Three blocks of metal port cages pass through windows in a router's steel front panel. The gaps round them must be closed electrically, against radio noise.
- Zero is case centre and underside; depth counts from the panel's rear face; mm.
- Cage blocks (centre x/z, width × height): -57.3/17.85, 38.75 × 9.3; 22.8/25.9, 114.25 × 25.4; 112/25.9, 57.25 × 25.4.
- Panel windows are 0.4 larger all round. The panel is painted, but masked to bare zinc where the gasket sits.
- Behind the gap, at depth 1.6, stand the circuit board's edge (z 10 to 13.2) and metal tabs rising 1.2 above each cage roof.
- Room: the panel is flat up to z 41.7; a lens reaches z 10.7 below; above the smallest block, light pipes start at z 24.8.
- It is fixed to the panel first, then the cages push through as the panel goes on.
- One per router, 3,000 a year, -40 to 65 °C.

Conductive foam suits a gap whose width varies with every folded part around it. One piece, 2.3 mm thick, is stuck to the panel's bare zinc with electrically conductive adhesive; ordinary glue would insulate it. The board's edge and the cage tabs squeeze it to 1.6 mm, about 30 %.

At the sides of the cages nothing presses from behind, so there the cages do the squeezing. Each opening is 1.3 mm narrower than its cage block and 0.4 mm lower. Between the two large blocks a 4.75 mm upright is pressed into a 3.45 mm gap.

The outer uprights are 2.5 mm wide and the bars 2.4 mm, enough to handle after cutting. The three frames just overlap, so they come out as one part that keeps its own spacing. The foam spans z 11.0 to 40.8, clear of the lens and of the panel's bend. Over the smallest block it stops at z 24.7, 0.1 mm under the light pipes, and is soft enough to give if it touches them. A steel-rule die cuts it.

CAD program (CadQuery, mm):

```python
"""Port gasket."""

import cadquery as cq

FOAM_T = 2.3
BOARD_Z, BOARD_T = 10, 3.2
DECK = BOARD_Z + BOARD_T
FOIL = 0.25
SFP_W = 14
SFP_H = 8.95
SFP_BAND = 7
SFP_PITCH, SFP_TOP = SFP_W + FOIL, 2 * (SFP_H + FOIL) + SFP_BAND
SFP_MID = SFP_TOP / 2
CAGES = {8: 22.8, 4: 112}  # columns: x
QSFP_W = 18.65
QSFP_H = 8.8
QSFP_X = (-67.1, -47.5)


def port_windows():
    """Middle (x, z), width and height of the three blocks of cages."""
    qsfp_h = QSFP_H + 2 * FOIL
    return [((sum(QSFP_X) / 2, DECK + qsfp_h / 2), QSFP_X[1] - QSFP_X[0] + QSFP_W + 2 * FOIL, qsfp_h),
            *[((x, DECK + SFP_MID), n * SFP_PITCH + FOIL, SFP_TOP) for n, x in CAGES.items()]]


def pads(wider, higher):
    """Rounded blocks of foam, this much wider and higher than the blocks of cages."""
    blocks = cq.Workplane("XZ")
    for at, w, h in port_windows():
        blocks = blocks.union(
            cq.Workplane("XZ")
            .center(*at)
            .rect(w + wider, h + higher)
            .extrude(-FOAM_T)
            .edges("|Y")
            .fillet(0.5)
        )
    return blocks


# cages squeeze the uprights; their tabs and the board, the bars
gasket = pads(3.7, 4.4).cut(pads(-1.3, -0.4))

result = gasket
```
